- Four of these hold the upper plate of a mobile robot's base above the lower one. That makes 2,400 a year.
- The plates' facing surfaces are 143 mm apart. The lower plate is 8 mm thick and the upper 5 mm; both have 9 mm holes for M8 screws, in line, at x ±190, y ±120 from the robot's axis.
- A moving arm passes the rear two, so nothing may lie further than 14 mm from the post's own axis.
- Together they carry about 60 kg, and a 200 N sideways knock that acts 513 mm above the upper plate.
- Dry indoor air.
- The upper plate comes off for service.

A spacer with a thread in each end meets this with the fewest pieces, and lets either plate come off alone. It is cut from 20 mm bright bar, which needs no turning on its outside and stays 4 mm inside the room limit. Free-cutting steel suits a part whose work is facing and tapping, at 2,400 a year.

The length is 143 mm, faced at both ends, since it sets the plates' distance. Each end has an M8 thread 18 mm deep. A 20 mm screw enters 12 mm through the lower plate and 15 mm through the upper, so neither bottoms.

The knock puts 50 N sideways on each post. With both ends held, the moment is 50 × 143 / 2 = 3.6 N m, and on the tapped end's 765 mm³ that is under 5 MPa. Weight and tilting add about 420 N along it, under 2 MPa. The 0.5 mm chamfers take the burr off the faces that seat.

The part in CadQuery (millimetres):

```python
"""Deck post."""

import cadquery as cq

PITCH = {3: 0.5, 4: 0.7, 5: 0.8, 6: 1, 8: 1.25, 16: 1}
WALL = 3
LEAD_IN = 0.5
RIM_Z = 28
SHOULDER_TOP = 190
CHASSIS_T = 8
CHASSIS_Z = RIM_Z + WALL
FLOOR = CHASSIS_Z + CHASSIS_T
DECK_T = 5
DECK_TOP = SHOULDER_TOP - WALL
DECK_Z = DECK_TOP - DECK_T
POST_D = 20


def tapped(body, face, d, depth):
    """A blind tapped hole, down from the face: the thread, and the core hole that runs on past it."""
    return (
        body.faces(face)
        .workplane()
        .cboreHole(d - PITCH[d], d, depth, depth + 2 * PITCH[d])
    )


post = (
    cq.Workplane("XY")
    .circle(POST_D / 2)
    .extrude(DECK_Z - FLOOR)
    .edges("%CIRCLE")
    .chamfer(LEAD_IN)
)
for end in (">Z", "<Z"):
    post = tapped(post, end, 8, 18)

result = post
```
